Two 7.5 mm rubber cables, 15 mm apart, enter a robot joint side by side and must be held against its flat case wall, so that a tug never reaches the wires inside and their cores are not crushed. The wall has two M3 threads, 6 mm deep and 30 mm apart, centred on the cables in a line across them, 38.5 mm from the joint's axis; a cover of 48 mm inner radius closes over the clamp and leaves 20 mm of depth. One is fitted per joint, and 300 joints are built a year.

The clamp is a small 6061 bridge, 37 mm wide, 11 mm high and 7 mm along the cables, with a round-bottomed seat for each. Its outer corners lie 45.9 mm from the axis, 2.1 mm inside the cover.

The seats are 6.6 mm deep, so the 7.5 mm cables are squeezed by 0.9 mm when the bridge lies on the wall. A smooth seat could still let rubber slip. Two ribs cross each seat, 0.8 mm high and 1.2 mm wide, and bite into the jacket. As the bridge bottoms on the wall, the screws cannot crush the cables any further.

M3 x 16 screws pass the 11 mm and reach 5 mm into the threads. I mill it from flat bar lying on its side: the seats are cut through at the ribs' height, then deepened beside and between them. Tumbling takes off the sharp edges.

The model, in build123d:

```python
"""Cable clamp. Its origin lies on the face that meets the case wall, midway between the screws and 38.5 from the joint's axis; the cables run along x."""

from build123d import *

CLEAR = {2.5: 2.9, 3: 3.4, 4: 4.5, 5: 5.5}
CABLE_D = 7.5
CABLE_OFFSET = 7.5
CABLE_SQUEEZE = 0.9
SADDLE_R, SADDLE_T, SADDLE_L, SADDLE_H = 38.5, 7, 37, 11
RIB_H, RIB_W, RIB_GAP = 0.8, 1.2, 2.6  # two cross ribs a seat leave 85% of the cable's section, and 92% of one 0.3 under size
SADDLE_SCREWS = [(SADDLE_R, -15), (SADDLE_R, 15)]

seats, depth = [(-CABLE_OFFSET, 0), (CABLE_OFFSET, 0)], CABLE_D - CABLE_SQUEEZE
with BuildPart() as clamp:
    with BuildSketch(Plane.YZ):
        Rectangle(SADDLE_L, SADDLE_H, align=(Align.CENTER, Align.MAX))
        with Locations(seats):
            SlotOverall(2 * depth, CABLE_D, rotation=90, mode=Mode.SUBTRACT)
    extrude(amount=SADDLE_T / 2, both=True)
    with BuildSketch(Plane.YZ.offset(RIB_GAP / 2), Plane.YZ.offset(-RIB_GAP / 2 - RIB_W)):  # ribs
        Rectangle(SADDLE_L, SADDLE_H, align=(Align.CENTER, Align.MAX))
        with Locations(seats):
            SlotOverall(2 * (depth - RIB_H), CABLE_D, rotation=90, mode=Mode.SUBTRACT)
    extrude(amount=RIB_W)
    with Locations([(0, side, 0) for _, side in SADDLE_SCREWS]):
        Hole(CLEAR[3] / 2, SADDLE_H)

result = clamp.part
```
